Needed: a fan rotor that turns counterclockwise, seen from the front, and blows backward into a heat sink. It runs at up to 2,600 rpm.

Datum: fan axis, z forward from the underside of the motor's base.
- Opening round it: 90.5 mm across.
- Fixed parts behind it: a 29 mm base up to z 3, and screw heads up to z 5.3 at radius 23.7.
- Front limit: z 14.
- Shaft: steel, 2.985 mm, top at z 12.5, knurled for gripping. A loose washer bears against the hub at z 9.2.
- A steel cup with the motor's magnet is glued inside: 26.4 mm across, z 4.5 to 12.2, with a 7 mm hole in its closed front end.

One goes into each cooler, 200,000 a year.

At 87 mm across it clears the opening by 1.75 mm, and the tips run at 11.8 m/s. Glass-filled PBT keeps blades of 1.1 mm stiff.

The eleven blades do not overlap when seen along the axis, so a two-plate mould can part along their edges without slides. Under each blade the hub's draft is reversed to suit that parting. The leading edge stands forward of the trailing one, which drives air backward. All blades stay in front of the screw heads.

The hub is 29 mm across with a wall of about 1.25 mm, which the reversed draft thins to 0.97 mm at the rear rim under each blade, and its 26.5 mm bore takes the cup with a little room for glue. It is moulded round the shaft: a 5.6 mm boss passes the cup's hole and grips the shaft from z 9.2 to 12.5. The boss's end face is the thrust face for the washer.

Each blade carries five ribs 0.45 mm high, with notches between them in the trailing edge.

The model, in FreeCAD:

```python
"""Impeller CCW."""

import math
import FreeCAD as App
import Part
from FreeCAD import Vector

ROTOR_D, BLADES, BLADE_T, CAMBER, SHUT_OFF = 87, 11, 1.1, 0.07, 3
HUB_D, HUB_Z, HUB_TOP, HUB_WALL, HUB_DRAFT = 29, 4, 13.5, 1.3, 0.75
HUB_BORE, HUB_BOSS_D, HUB_STEP, ROOT_R = 26.5, 5.6, 0.05, 0.4
BLADE_ROWS = [  # x, then y and z of the camber line at the trailing and at the leading side
    (9, -10.3, 6, -5.2, 12.2), (16, -13.6, 6.1, -5.3, 12.4), (23, -15.4, 6.2, -4, 12.6),
    (30, -15.4, 6.1, -1.4, 12.7), (37, -13.4, 6, 2, 12.7), (44, -9.4, 6, 9.4, 12.7),
]
TRAILING_EDGE = [(10, -9.7), (15, -12.3), (20, -14), (26, -14.6), (32, -14), (37, -12.3), (44, -8.3)]
LEADING_ROOT = [(10, -6), (17, -6.2), (21, -5.8), (24, -4.7)]
LEADING_TOOTH = (28, -2.7)
LEADING_TIP = [(35.3, -1.5), (38.5, 2), (41, 5.5), (44, 8.5)]
TIP_R, HEEL_R = 1.3, 4
RIB_FIRST, RIB_PITCH, RIB_W, RIB_H = 24.3, 2.6, 1.2, 0.45
RIB_SPANS = [(-35, -13), (-32, -10.5), (-29.5, -8), (-26.5, -6), (-23.5, -4)]  # degrees, from the trailing edge to the leading tooth
SERRATION = [(-1, -0.3), (1.3, -0.9), (1.3, -0.3), (-0.6, 0.6)]  # cut from the trailing edge between each two ribs
CUP_TOP = HUB_TOP - HUB_WALL
SLEEVE_L = 6.5
SLEEVE_Z = 2.2
OIL_WASHER_T = 0.5
THRUST_Z = SLEEVE_Z + SLEEVE_L + OIL_WASHER_T
SHAFT_D, SHAFT_L, SHAFT_Z, SHAFT_EDGE = 2.985, 12, 0.5, 0.3
NECK_D, NECK_AT, NECK_W = 2.3, 0.8, 0.6


def slope(angle):
    return math.tan(math.radians(angle))


def polar(radius, angle):
    return radius * math.cos(math.radians(angle)), radius * math.sin(math.radians(angle))


def arc_through(a, b, c):
    return Part.Arc(a, b, c).toShape()


def polygon(points):
    return Part.makePolygon(points + points[:1])


def blade_sheet(under, over):
    """A cambered sheet, from under to over the blade's middle surface; with under None, the room below it down to the hub's rim."""
    sections = []
    for x, y0, z0, y1, z1 in BLADE_ROWS:
        dy, dz = y1 - y0, z1 - z0
        line = [(y0, z0), (y0 + dy / 2 - CAMBER * dz, z0 + dz / 2 + CAMBER * dy), (y1, z1)]
        steep = math.hypot(dy, dz) / dy
        top = [Vector(x, y, z + over * steep) for y, z in line]
        if under is None:
            low = [
                Vector(x, y0 - (z0 - HUB_Z + 1) * slope(SHUT_OFF), HUB_Z - 1),
                Vector(x, y1 + (z1 - HUB_Z + 1) * slope(SHUT_OFF), HUB_Z - 1),
            ]
            bottom = Part.makeLine(low[-1], low[0])
        else:
            low = [Vector(x, y, z - under * steep) for y, z in line]
            bottom = arc_through(low[2], low[1], low[0])
        sections.append(Part.Wire([
            arc_through(*top),
            Part.makeLine(top[-1], low[-1]),
            bottom,
            Part.makeLine(low[0], top[0]),
        ]))
    return Part.makeLoft(sections, True, False, False, 8)


def top_point(sheet, x, y):
    """The point of the sheet's upper side at x, y."""
    plumb = Part.makeLine(Vector(x, y, 2 * HUB_TOP), Vector(x, y, 0)).common(sheet)
    return max((v.Point for v in plumb.Vertexes), key=lambda p: p.z)


def spline(points):
    curve = Part.BSplineCurve()
    curve.interpolate([Vector(x, y, 0) for x, y in points])
    return curve.toShape()


def round_to_rim(edge, radius, side):
    """The edge cut short, and the arc that rounds it into the rotor's rim; side is 1 with the blade on the edge's left, -1 on its right."""

    def center(u):
        along = edge.tangentAt(u)
        return edge.valueAt(u) + Vector(-along.y, along.x, 0) * (side * radius)

    low, high = edge.FirstParameter, edge.LastParameter
    for _ in range(50):
        middle = (low + high) / 2
        if center(middle).Length < ROTOR_D / 2 - radius:
            low = middle
        else:
            high = middle
    short = edge.Curve.toShape(edge.FirstParameter, low)
    c, start = center(low), edge.valueAt(low)
    end = c * (ROTOR_D / 2 / c.Length)
    outward = (start - c) + (end - c)
    crest = c + outward * (radius / outward.Length)
    return short, arc_through(start, crest, end)


def blade_plan():
    """The blade's outline seen from above, as a prism."""
    height = HUB_TOP + 1
    trailing, heel = round_to_rim(spline(TRAILING_EDGE), HEEL_R, 1)
    leading, tip = round_to_rim(spline(LEADING_TIP), TIP_R, -1)
    tooth = Vector(*LEADING_TOOTH, 0)
    outline = Part.Wire([
        trailing,
        heel,
        arc_through(heel.lastVertex().Point, Vector(ROTOR_D / 2, 0, 0), tip.lastVertex().Point),
        tip,
        leading,
        Part.makeLine(Vector(*LEADING_TIP[0], 0), tooth),
        Part.makeLine(tooth, Vector(*LEADING_ROOT[-1], 0)),
        spline(LEADING_ROOT),
        Part.makeLine(Vector(*LEADING_ROOT[0], 0), Vector(*TRAILING_EDGE[0], 0)),
    ])
    plan = Part.Face(outline).extrude(Vector(0, 0, height))
    cuts = [Part.makeCylinder((HUB_D + HUB_BORE) / 4, height)]
    for k, (inner, outer) in enumerate(zip(RIB_SPANS, RIB_SPANS[1:])):
        x, y = polar(RIB_FIRST + (k + 0.5) * RIB_PITCH, (inner[0] + outer[0]) / 2)
        notch = polygon([Vector(x + dx, y + dy, 0) for dx, dy in SERRATION])
        cuts.append(Part.Face(notch).extrude(Vector(0, 0, height)))
    return plan.cut(cuts)


def blade():
    sheet = blade_sheet(BLADE_T / 2, BLADE_T / 2)
    ribs = []
    for k, (start, end) in enumerate(RIB_SPANS):
        spots = [polar(RIB_FIRST + k * RIB_PITCH, a) for a in (start, (start + end) / 2, end)]
        points = [top_point(sheet, x, y) for x, y in spots]
        foot = Part.Vertex(points[0])
        upper = min(sheet.Faces, key=lambda f: f.distToShape(foot)[0])
        normal = upper.normalAt(*upper.Surface.parameter(points[0]))
        arc = arc_through(*points)
        first, last = arc.FirstParameter, arc.LastParameter
        origin = points[0] - arc.tangentAt(first)
        path = arc_through(origin, arc.valueAt((first + last) / 2), points[2])
        along = path.tangentAt(path.FirstParameter)
        across = normal.cross(along).normalize()
        up = along.cross(across)
        profile = polygon([
            origin + across * w + up * h
            for w, h in [(-RIB_W, -RIB_H), (RIB_W, -RIB_H), (0, RIB_H)]
        ])
        ribs.append(Part.Wire([path]).makePipeShell([profile], True, False))
    return sheet.fuse(ribs).common(blade_plan())


def round_hub(shape):
    """A copy of the shape at each blade."""
    return [shape.rotated(Vector(0, 0, 0), Vector(0, 0, 1), 360 * k / BLADES) for k in range(BLADES)]


def make_impeller_ccw():
    """Moulded over the shaft's knurled end."""
    height, hollow, draft = HUB_TOP - HUB_Z, CUP_TOP - HUB_Z, slope(HUB_DRAFT)
    # under each blade the hub's draft runs the other way
    relief = blade_sheet(None, 0).cut(
        Part.makeCone(
            HUB_D / 2 - HUB_STEP - height * draft, HUB_D / 2 - HUB_STEP, height, Vector(0, 0, HUB_Z)
        )
    )
    profile = polygon([
        Vector(r, 0, z)
        for r, z in [
            (0, THRUST_Z),
            (HUB_BOSS_D / 2, THRUST_Z),
            (HUB_BOSS_D / 2 + (CUP_TOP - THRUST_Z) * draft, CUP_TOP),
            (HUB_BORE / 2, CUP_TOP),
            (HUB_BORE / 2 + hollow * draft, HUB_Z),
            (HUB_D / 2 + height * draft, HUB_Z),
            (HUB_D / 2, HUB_TOP),
            (0, HUB_TOP),
        ]
    ])
    hub = Part.Face(profile).revolve(Vector(0, 0, 0), Vector(0, 0, 1), 360)
    hub = hub.makeFillet(ROOT_R, [e for e in hub.Edges if e.BoundBox.ZMin > CUP_TOP - 0.01])
    hub = hub.cut(make_shaft().translated(Vector(0, 0, SHAFT_Z)))
    hub = hub.cut(round_hub(relief))
    return hub.fuse(round_hub(blade()))


def make_shaft():
    """Its top end is knurled where it sits in the hub; the knurl is drawn plain"""
    at = Vector(0, 0, NECK_AT)
    neck = Part.makeCylinder((SHAFT_D + 1) / 2, NECK_W, at).cut(
        Part.makeCylinder(NECK_D / 2, NECK_W, at)
    )
    shaft = Part.makeCylinder(SHAFT_D / 2, SHAFT_L)
    rims = [e for e in shaft.Edges if isinstance(e.Curve, Part.Circle)]
    return shaft.makeChamfer(SHAFT_EDGE, rims).cut(neck)


result = make_impeller_ccw()
Part.show(result)
```
